Each rubber track of our 500 kg carrier runs round a frame with two upright side plates, 122 mm apart inside. Design the plate; all four in a machine are to be alike.

Measure x from the frame's middle and z from the ground. M12 bolts hold the end wheels' axles at x = ±520, z = 98, and the bogies' pivots at x = ±183, z = 140. Two 40 mm square cross tubes pass right through at x = ±400, from z = 168 to 208. A closing plate 1,120 mm long lies between the side plates, its top at z = 212.

Each bogie rocks 12° either way. Its wheel bolts, with 27 mm heads, sit 89 mm to each side of its pivot and 42 mm below, and stick out into your plate's plane. Stay 25 mm clear of the belt, whose inner face is at z = 30. On rough ground one bogie may carry 4.3 kN, shared by two plates.

The bolt heads of the rocking bogies decide the outline. The plate has to reach down to every axle, yet be absent wherever a head swings.

It is laser-cut from 4 mm S235, 1,120 mm long. The lower edge drops to z = 68 around the end axles and to z = 92 in a tongue around each bogie pivot. Between them it rises in scallops, to about z = 148 outside each bogie and z = 142 in the middle. A rocking bolt head reaches about z = 131 there, so it passes. Laser cutting makes this edge no dearer to set up than a straight one.

The middle is stressed most, and is 70 mm deep. With 4.3 kN on one bogie and the cross tubes as supports, it carries about 600 N m. Two plates alone have 6,530 mm³, so they see about 90 MPa; the closing plate adds to that.

The tube windows are 40.5 mm square, which lets the tubes slide through for welding. The four axle holes are 13 mm.

CAD program (build123d, mm):

```python
"""Track plate. Drawn in the machine's x and z. The scallops let the bogies' bolts pass."""

from build123d import *

SIDES = (-1, 1)
PLATE = 4
LEAD = 0.5  # lead-in chamfer of bores
CLEAR = {3: 3.4, 4: 4.5, 5: 5.5, 8: 9, 10: 11, 12: 13, 16: 17}  # clearance holes
BELT = 14
LUG_H = 16
WHEEL_R = 68
WHEEL_Z = LUG_H + BELT + WHEEL_R
END_WHEEL_X = 520
BOGIE_X = 183
BOGIE_Z = 140
AXLE_THREAD = 12
FRAME_HALF_L = 560
FRAME_TOP = 212
SKIRT = [(112, 142, 20), (150, 92, 30), (214, 92, 30), (275, 158, 28), (385, 68, 40), (FRAME_HALF_L, 68, 28)]
CROSS_X = 400
CROSS = 40
FLOOR_TOP = FRAME_TOP - PLATE - CROSS


def turned(profile):
    """A round piece about Z from its half section of (radius, z)."""
    with BuildPart() as part:
        with BuildSketch(Plane.XZ):
            Polygon(*profile, align=None)
        revolve(axis=Axis.Z)
    return part.part


def solid_of(outside):
    return turned([(0, outside[0][1]), *outside, (0, outside[-1][1])])


def both_ends(half):
    """A section that is alike on both sides of z = 0, from its upper half."""
    return [(r, -z) for r, z in reversed(half)] + half


def outline(corners):
    """A flat shape from corners (x, y) or (x, y, radius)."""
    with BuildSketch() as shape:
        Polygon(*[c[:2] for c in corners], align=None)
        for x, y, radius in [c for c in corners if len(c) == 3]:
            fillet(shape.vertices().sort_by_distance((x, y, 0))[0], radius)
    face = shape.face()
    return Sketch([face if face.normal_at().Z > 0 else -face])


def plate(shape, thickness, holes=(), seats=()):
    """A flat piece about z = 0, with plain holes and reamed seats ((x, y), diameter)."""
    with BuildPart() as part:
        extrude(shape, amount=thickness / 2, both=True)
        for at, d in holes:
            with Locations(at):
                Hole(d / 2)
        for at, d in seats:
            with Locations(at):
                add(bored(d, thickness / 2), mode=Mode.SUBTRACT)
    return part.part


def bored(d, half):
    """A through bore about z = 0 with a lead-in at each end."""
    return solid_of(both_ends([(d / 2, half - LEAD), (d / 2 + LEAD, half)]))


with BuildSketch() as shape:
    add(outline([*[(-x, z, r) for x, z, r in reversed(SKIRT)], *SKIRT, (FRAME_HALF_L, FRAME_TOP), (-FRAME_HALF_L, FRAME_TOP)]))
    with Locations(*[(k * CROSS_X, FLOOR_TOP + CROSS / 2 - 0.25) for k in SIDES]):
        RectangleRounded(CROSS + 0.5, CROSS + 0.5, 3, mode=Mode.SUBTRACT)

result = plate(shape.sketch, PLATE, [((k * x, z), CLEAR[AXLE_THREAD]) for k in SIDES for x, z in ((END_WHEEL_X, WHEEL_Z), (BOGIE_X, BOGIE_Z))])
```
